Rollers under a pool robot need a scrubbing surface, 48,000 a year, that an owner can change by hand without taking the roller out. From the flange at the roller's outer end, it covers a tube 56 across with a 2 mm wall, up to another surface that starts 136 away; two rows of parallel 4.2 mm holes run 4.4 to each side of a centre line, at 20.5, 43.5, 66.5, 89.5 and 112.5, and a key on that line is 5.8 wide, 5 long and stands 2.5 above the tube. Some of the tubes hold a core, which leaves 4 free under the wall. The pool floor lies 46 from the axis, the roller turns at 40 to 60 rpm in chlorinated water, and it must sweep without lifting the robot off its tracks. Each robot has four such surfaces, and under water, with its pump running, only 5 to 6.6 N press it to the floor.

A closed sleeve would only come off over the roller's end. So this is a mat with a 1.2 mm seam, wrapped round the tube and buttoned along both edges. Ten studs with 4 mm necks and 5.6 mm heads snap through the 4.2 holes. All point the same way, as the holes do.

It is 135 long, with a base 2.5 thick, level with the key. A notch of 6 × 8 lets the key in, so torque doesn't rest on the studs alone.

Twenty fins reach exactly to the floor at 46. They taper from 1.5 to 0.7 and should fold at about 0.7 N a row, with E at 3.6 N/mm² and the tip free to slide. One row on each of the four mats then holds up 2.8 N in all, less than the 5 N that press the robot down, so the tracks keep the weight. Six slits cut each fin into seven tongues that follow tile joints one by one.

It is moulded in TPE of 60 Shore A, already curled, so it lies against the tube by itself.

The model, in CadQuery:

```python
"""Brush sleeve. A mat that is wrapped round its tube and buttoned into it along both edges, so it is changed where the roller lies.

z runs outward along the roller's axis: the flange is at z = 135.5, and the next surface starts at z = -0.5. The seam lies at +x.
"""

import math
import cadquery as cq

THIN = 2.5  # the mat's base
SIDES = -1, 1
SLEEVE_IN, SLEEVE_OUT = 0.5, 135.5
BRUSH_R, FINS, SLITS = 46, 20, 6
FIN_ROOT, FIN_TIP = 1.5, 0.7  # the tips just reach the floor; a row folds at about 0.7 N, so the tracks carry the robot
MAT_SEAM = 1.2
STUD_D = 4
STUD_HEAD = 5.6
STUD_OFFSET = 4.4
STUDS = [(s * STUD_OFFSET, 23 + 23 * k) for s in SIDES for k in range(5)]  # across the seam, and their stations
TUBE_D = 56
TUBE_WALL = 2
KEY_W = 6
KEY_L = 8


def turned(*profile):
    """A profile of (radius, z), revolved about z."""
    return cq.Workplane("XZ").polyline(profile).close().revolve(360, (0, 0), (0, 1))


def slit_stations():
    return [SLEEVE_IN + (SLEEVE_OUT - SLEEVE_IN) * k / (SLITS + 1) for k in range(1, SLITS + 1)]


def stud_places():
    """On the inside of the mat, beside its seam; z points out of the roller."""
    return [cq.Location((math.sqrt((TUBE_D / 2) ** 2 - y * y), y, z), (0, 90, 0)) for y, z in STUDS]


base, neck, head, under = TUBE_D / 2 + THIN, STUD_D / 2, STUD_HEAD / 2, -TUBE_WALL - 0.6
length = SLEEVE_OUT - SLEEVE_IN
plane = cq.Workplane("XY", origin=(0, 0, SLEEVE_IN))

sleeve = plane.circle(base).circle(TUBE_D / 2).extrude(length)
fin = (
    plane.polyline([(base - 1, -FIN_ROOT / 2), (BRUSH_R, -FIN_TIP / 2), (BRUSH_R, FIN_TIP / 2), (base - 1, FIN_ROOT / 2)])
    .close()
    .extrude(length)
)
for k in range(FINS):
    sleeve = sleeve.union(fin.rotate((0, 0, 0), (0, 0, 1), (180 + 360 * k) / FINS))
sleeve = sleeve.cut(plane.center(base, 0).rect(4 * THIN, MAT_SEAM).extrude(length))

for z in slit_stations():
    sleeve = sleeve.cut(turned((base + 5, z - 0.5), (BRUSH_R + 1, z - 0.75), (BRUSH_R + 1, z + 0.75), (base + 5, z + 0.5)))

stud = turned((0, 1), (neck, 1), (neck, under), (head, under), (head, under - 0.6), (1.2, under - 1.9), (0, under - 1.9))
for place in stud_places():
    sleeve = sleeve.union(cq.Workplane(obj=stud.val().moved(place)))

notch = cq.Workplane("XY").box(base + 1 - 20, KEY_W, KEY_L + 1, centered=False).translate((20, -KEY_W / 2, SLEEVE_OUT - KEY_L))
sleeve = sleeve.cut(notch)  # notch for the key

result = sleeve
```
